In each shin of a 0.45 kg walking robot, one plate holds the ankle pitch servo and passes the leg's load to a yoke below. Taking the pitch axis as datum, the servo body of 28.5 × 14 mm is centred 6.25 mm behind it, rear end tilted up 6°, with ear holes 36 mm apart. The yoke is a 1.6 mm plate at right angles, centred 15.9 mm in front, with an upward slot whose floor is 4.6 mm below the axis. An angle block in front of the yoke has two M2 threads, 19.7 mm in front, at 1.0 mm above and 3.4 mm below. The shin guard's rear face is 22.8 mm in front. It is screwed to a loose block, 5 mm high and 6.4 mm deep with a 3.2 mm deep slot, centred 13.8 mm up and 0.3 mm behind the guard. Sideways torque reaches 0.28 N m. The need is 600 a year, and the servo must be replaceable.

I start from the lap with the yoke, since the whole robot stands on it. A slot open at the lower edge, 6.9 mm deep and 1.9 mm wide, drops over the yoke until the two slot floors meet, so weight goes straight from plate to plate. Two 2.2 mm holes beside it take the angle block's screws, which stop the lap from rocking.

The plate is 1.6 mm FR4, drilled and routed, 51.4 mm long and 30.6 mm high. The servo window has 0.3 mm of play, and two screws through the ears hold the servo, so it can be replaced.

At the upper front corner the guard's block goes in from above, behind a web 3.5 mm deep, and slides forward under a 2.2 mm lip. Tightening the guard clamps the web. At stall, the front part sees about 280 / (12.5 × 1.6² / 6) = 53 MPa, low for this laminate.

CAD program (build123d, mm):

```python
"""Ankle plate."""

import math
from build123d import *

T = 1.6                     # FR4, all plates
PLAY = 0.3                  # in slots and windows: the sheet strays by 0.16, a routed edge by 0.1
SLOT = T + PLAY
ROUTER_R = 0.6              # corners of a routed outline, and the reliefs in its slots
M2_CLEAR = 2.2
SERVO_L, SERVO_W, SERVO_R = 28.5, 14.0, 1.0
SERVO_MID = 6.25            # output axis to the middle of the body
EAR_PITCH = 36.0
ANGLE_W = 6.0
ANGLE_PLATE_PITCH = 4.4
HIP_Y, HIP_Z, LEG_L = -2.6, 90.5, 56.0
LEG_FORWARD = 3
ANKLE_Y = HIP_Y - LEG_L * math.sin(math.radians(LEG_FORWARD))
ANKLE_Z = HIP_Z - LEG_L * math.cos(math.radians(LEG_FORWARD))
SERVO_TILT = 6
ANKLE_YOKE_Y = -20.6
SHIN_GUARD_Y = -28.3
SHIN_EYE_Z = 48.4
ANKLE_LAP_Z = 30.0
ANKLE_ANGLE = (ANKLE_YOKE_Y - T - ANGLE_W / 2, 33.4)
ANKLE_PLATE = [(-11, 19), (-3, 16.5), (6, 11), (23, 12.8), (27.6, 8), (28.6, -2), (24, -8), (-8, -11.5)]
BLOCK_H = 5.0
BLOCK_D = 6.4
BLOCK_WEB = 3.2
BLOCK_LIP, BLOCK_RIM = 2.2, 5.3
BLOCK_DRAW = 0.3                                    # gap to the guard, so that the guard's screws squeeze the web


def outline(corners):
    """A polygon with every corner rounded as the router leaves it."""
    clockwise = sum(a[0] * b[1] - b[0] * a[1] for a, b in zip(corners, corners[1:] + corners[:1])) < 0
    with BuildSketch() as sketch:
        Polygon(*(corners[::-1] if clockwise else corners), align=None)
        fillet(sketch.vertices(), ROUTER_R)
    return sketch.sketch


def lap_slot(length=30.0):
    """Open slot of a cross lap: its floor is at the origin, with reliefs, and it runs out along +x."""
    with BuildSketch() as sketch:
        Rectangle(length, SLOT, align=(Align.MIN, Align.CENTER))
        with Locations((ROUTER_R, 0)):
            SlotCenterToCenter(SLOT, 2 * ROUTER_R, rotation=90)
    return sketch.sketch


def angle_holes(pitch):
    """For two screws of an angle block, one above the other."""
    with BuildSketch() as sketch:
        with GridLocations(0, pitch, 1, 2):
            Circle(M2_CLEAR / 2)
    return sketch.sketch


def servo_window():
    """Window and ear holes of a servo whose output axis is at the origin."""
    with BuildSketch() as sketch:
        with Locations((SERVO_MID, 0)):
            RectangleRounded(SERVO_L + PLAY, SERVO_W + PLAY, SERVO_R)
            with GridLocations(EAR_PITCH, 0, 2, 1):
                Circle(M2_CLEAR / 2)
    return sketch.sketch


def cut(shape, at=(0, 0), angle=0):
    """Takes a feature out of the sketch that is being drawn."""
    add(shape.moved(Location(at, angle)), mode=Mode.SUBTRACT)


def block_hook(way):
    """Seat of a corner block, from the front edge of a servo plate. The block enters from below (-1) or above (1) and is drawn forward under the lip."""
    length = BLOCK_D - BLOCK_WEB + BLOCK_LIP + PLAY
    with BuildSketch() as sketch:
        with Locations((BLOCK_WEB + BLOCK_DRAW, 0)):
            Rectangle(length, BLOCK_H + PLAY, align=(Align.MIN, Align.CENTER))
            with Locations((ROUTER_R, 0), (length - ROUTER_R, 0)):
                SlotCenterToCenter(BLOCK_H + PLAY, 2 * ROUTER_R, rotation=90)
            with Locations((BLOCK_LIP, way * BLOCK_H)):
                Rectangle(length - BLOCK_LIP, 2 * BLOCK_H, align=(Align.MIN, Align.CENTER))
    return sketch.sketch


front = SHIN_GUARD_Y - ANKLE_Y
with BuildPart() as part:
    with BuildSketch():
        add(outline([(front, ANKLE_PLATE[-1][1]), (front, SHIN_EYE_Z - ANKLE_Z + BLOCK_RIM)] + ANKLE_PLATE))
        cut(servo_window(), angle=SERVO_TILT)
        cut(block_hook(1), (front, SHIN_EYE_Z - ANKLE_Z))
        cut(lap_slot(), (ANKLE_YOKE_Y - T / 2 - ANKLE_Y, ANKLE_LAP_Z - ANKLE_Z), -90)
        cut(angle_holes(ANGLE_PLATE_PITCH), (ANKLE_ANGLE[0] - ANKLE_Y, ANKLE_ANGLE[1] - ANKLE_Z))
    extrude(amount=T)

result = part.part
```
